- Covers the steel control plate of a fire alarm panel, carries its legends and hides the flush fastener heads in it.
- The plate is 284 × 134 mm, behind a 269 × 105 mm door window. Datum: their common centre, x right, y up.
- Holes in the plate:
  - 19.2 mm: x −104.8, −78.5, −52.2, y −5.5
  - 13.4 mm: five from x −113.5, 17.5 mm apart, y −25.5
  - ovals 6.2 × 3.7 mm: four from x −104.75, 17.5 mm apart, y 37.5 and 22.5; ten at x −22, from y 37.5 down, 8.2 mm apart
  - 6.8 mm: x 0, ±125, y ±60
- Key switch at (36.5, −25.5): 12.4 mm hole, side flats 11.2 mm apart, 14 mm head. Off points up, on points right; both need a mark.
- Logo: an 81 × 35 mm label in a pocket 84 × 38 mm at its mouth, centred at (69, 23).
- Fingers rub it daily. 4,000 a year.

A self-adhesive polyester film 0.2 mm thick carries the print, resists rubbing and covers the fastener heads. A steel-rule die cuts the outline and every opening in one stroke, so the holes can't drift from one another.

The film is as large as the plate. Its edges lie 7.5 to 14.5 mm behind the door, where nobody can pick at them. Openings for buttons, lamps, key switch and studs match the plate's own, so no film overhangs a moving cap.

The logo's opening is the exception. At 81 × 35 mm it is smaller than the pocket's mouth and hides the sloping rim by 1.5 mm all round. Two slots of 3.6 × 1.6 mm mark off and on. They lie 10.5 mm from the key's axis, which leaves 1.7 mm between them and the switch's head.

The model, in FreeCAD:

```python
"""Overlay."""

import FreeCAD as App
import Part
from FreeCAD import Vector

KEYPAD_X, KEY_PITCH, LARGE_PITCH = -78.5, 17.5, 26.3
LARGE_Y, SMALL_Y, LARGE_D, SMALL_D, BUTTON_PLAY = -5.5, -25.5, 18.2, 12.4, 0.5
FIRE_Y, FAULT_Y, STATUS_X, STATUS_PITCH = 37.5, 22.5, -22, 8.2
LAMP, LAMP_PLAY = (5.6, 3.1), 0.3
LOGO, LOGO_R, LOGO_AT = (81, 35), 3, (69, 23)
KEY_SWITCH_AT, KEY_TURN, TICK, TICK_R = (36.5, SMALL_Y), 90, (3.6, 1.6), 10.5
LARGE_AT = [(KEYPAD_X + i * LARGE_PITCH, LARGE_Y) for i in (-1, 0, 1)]
SMALL_AT = [(KEYPAD_X + i * KEY_PITCH, SMALL_Y) for i in range(-2, 3)]
LAMP_AT = [(KEYPAD_X + (i - 1.5) * KEY_PITCH, y) for y in (FIRE_Y, FAULT_Y) for i in range(4)]
LAMP_AT += [(STATUS_X, FIRE_Y - i * STATUS_PITCH) for i in range(10)]
FASCIA = (284, 134)
FILM = 0.2
STUD_AT = [(x, y) for y in (-60, 60) for x in (-125, 0, 125)]
STUD_HOLE = 6.8
KEY_BODY = (12, 10.8)
LOCK_PLAY = 0.4


def centred_box(size, height, at=(0, 0)):
    """Box centred on a point in plan, standing on z = 0."""
    corner = Vector(at[0] - size[0] / 2, at[1] - size[1] / 2, 0)
    return Part.makeBox(size[0], size[1], height, corner)


def double_d(body, length, play=0.0):
    """A lock's threaded body with its two flats, or the hole for it."""
    flats = centred_box((body[1] + play, 2 * body[0]), length)
    return Part.makeCylinder((body[0] + play) / 2, length).common(flats)


def front_blank(thickness):
    """Blank of the fascia and its overlay, with openings for buttons, lamps, key switch and studs."""
    openings = []
    for places, radius in (
        (LARGE_AT, LARGE_D / 2 + BUTTON_PLAY),
        (SMALL_AT, SMALL_D / 2 + BUTTON_PLAY),
        (STUD_AT, STUD_HOLE / 2),
    ):
        openings += [Part.makeCylinder(radius, thickness, Vector(x, y, 0)) for x, y in places]
    for x, y in LAMP_AT:
        lamp = Part.Ellipse(Vector(x, y, 0), LAMP[0] / 2 + LAMP_PLAY, LAMP[1] / 2 + LAMP_PLAY)
        openings.append(Part.Face(Part.Wire(lamp.toShape())).extrude(Vector(0, 0, thickness)))
    openings.append(double_d(KEY_BODY, thickness, LOCK_PLAY).translated(Vector(*KEY_SWITCH_AT, 0)))
    return centred_box(FASCIA, thickness).cut(openings)


def slot(length, width, height):
    """Round-ended slot along X, centred on the origin."""
    r = width / 2
    x = length / 2 - r
    outline = [
        Part.LineSegment(Vector(-x, -r, 0), Vector(x, -r, 0)),
        Part.Arc(Vector(x, -r, 0), Vector(x + r, 0, 0), Vector(x, r, 0)),
        Part.LineSegment(Vector(x, r, 0), Vector(-x, r, 0)),
        Part.Arc(Vector(-x, r, 0), Vector(-x - r, 0, 0), Vector(-x, -r, 0)),
    ]
    wire = Part.Wire([edge.toShape() for edge in outline])
    return Part.Face(wire).extrude(Vector(0, 0, height))


logo = centred_box(LOGO, FILM, LOGO_AT)
upright = [e for e in logo.Edges if abs(e.Vertexes[0].Z - e.Vertexes[1].Z) > FILM / 2]
logo = logo.makeFillet(LOGO_R, upright)

# off and on ticks, cut through the film
tick = slot(*TICK, FILM).translated(Vector(TICK_R, 0, 0))
ticks = [
    tick.rotated(Vector(0, 0, 0), Vector(0, 0, 1), angle).translated(Vector(*KEY_SWITCH_AT, 0))
    for angle in (0, KEY_TURN)
]

overlay = front_blank(FILM).cut([logo] + ticks)  # its margin lies behind the door

result = overlay
Part.show(result)
```
